- Holds the deck of a small quadcopter 33 mm above its floor plate; six stand in each craft.
- Datum: the post's own axis, at its lower face.
- At each end, an M3 x 8 screw comes through a 2 mm plate, so 6 mm of it enters the post.
- Worst load: 7.5 N downward on each middle post, when the craft climbs at full thrust with its battery on the deck.
- Beside the middle posts, a circuit board's rounded corner passes 6.4 mm from the axis.
- Beside the front posts, a 1.5 mm hexagon key must pass with its centre 5 mm from the axis.
- Mass counts: the craft has under 80 g in hand.
- Used outdoors on dry days; 6,000 a year.

At 6,000 a year the post should be little more than a cut length of bar. I use 5.5 mm round 6061 aluminium at its drawn size, faced to 33 mm, tapped at both ends and anodised.

The diameter leaves 3.6 mm to the board's corner and room for the key. Round the M3 thread the wall is 1.25 mm, and 7.5 N on that ring is under 0.5 MPa, so the load doesn't decide the size.

Each thread is 8 mm deep for a screw that enters 6 mm, so the screw clamps the plate before it bottoms. The tap drill goes to 10.5 mm, which leaves 12 mm of solid bar in the middle.

A post weighs about 1.7 g. In brass it would be 5.5 g, or 23 g more for the six. The end edges have only a 0.15 mm chamfer, which keeps the seating faces wide.

The part in CadQuery (millimetres):

```python
"""Post."""

import cadquery as cq

POST_L = 33
POST_D = 5.5
POST_EDGE = 0.15
POST_THREAD, POST_DRILL = 8, 10.5

post = (
    cq.Workplane("XY")
    .circle(POST_D / 2)
    .extrude(POST_L)
    .edges("%CIRCLE")
    .chamfer(POST_EDGE)
)
for end in ("<Z", ">Z"):
    post = post.faces(end).workplane().hole(3, POST_THREAD)
    post = post.faces(end).workplane().hole(2.5, POST_DRILL)

result = post
```
